- A chip basket slides like a drawer on two of these, one on each side, in a parts washer's tank.
- Datum: turntable's axis, y to the rear; heights from the floor.
- Basket: body 326 wide, with a 20 mm flange along each side whose underside runs at 400.5. It sits midway between two upright faces 414 apart.
- Left face: tank wall, full length. Right face: a rib from y 470 to 816 only, height 390 to 430.
- Travel: the basket stands at y 272 to 532 and is drawn back 241 mm. A crossbar at y 816 closes the rear; a stop strip crosses at y 272.
- Load: 9.3 L of wet chips at 3 kg/L, 28 kg, so 137 N a side.
- Hot detergent with inhibitor stands up to 380.
- 300 a year.

Each rail needs a flat track for the flange and an upright face to weld to the wall or rib. Angle bar has both, so I saw 40 × 40 × 3 S235 to 544 mm. That reaches from the stop to the crossbar, and the basket is still carried when fully drawn back.

The 40 mm legs leave 334 mm between the rails. The body has 4 mm of play on each side and the flange rests on 16 mm; pushed right over, it still has 12 mm.

The upright leg hangs down, so nothing stands above the track. On the right it overlaps the rib by 10.5 mm, enough for a weld.

The right-hand rail runs 198 mm forward of its rib. Its share of the basket there bends it by 0.53 × 198²/2 = 10.4 N m, or 8 MPa on the angle's 1240 mm³, even without help from the stop strip.

The section has no hand, so one part serves both sides. It stays bare in the inhibited detergent.

The model, in CadQuery:

```python
"""Basket rail, drawn on end: its length runs along z, half each way from the origin, and its heel is the z axis.

In the tank it lies along y, with the x leg level as the track and the y leg hanging down.
"""

import cadquery as cq

DECK_BAR = (40, 8)
DECK_BAR_Y = 820
BASKET = (326, 260, 110, 20)  # width, length, depth, flange
BASKET_Y = 402
BASKET_RAIL = (40, 3)
BASKET_RAIL_Y = (BASKET_Y - BASKET[1] / 2, DECK_BAR_Y - DECK_BAR[1] / 2)


def angle_bar(leg_x, leg_y, wall, length):
    return (
        cq.Workplane("XY")
        .workplane(offset=-length / 2)
        .polyline([(0, 0), (leg_x, 0), (leg_x, wall), (wall, wall), (wall, leg_y), (0, leg_y)])
        .close()
        .extrude(length)
    )


result = angle_bar(BASKET_RAIL[0], *BASKET_RAIL, BASKET_RAIL_Y[1] - BASKET_RAIL_Y[0])
```
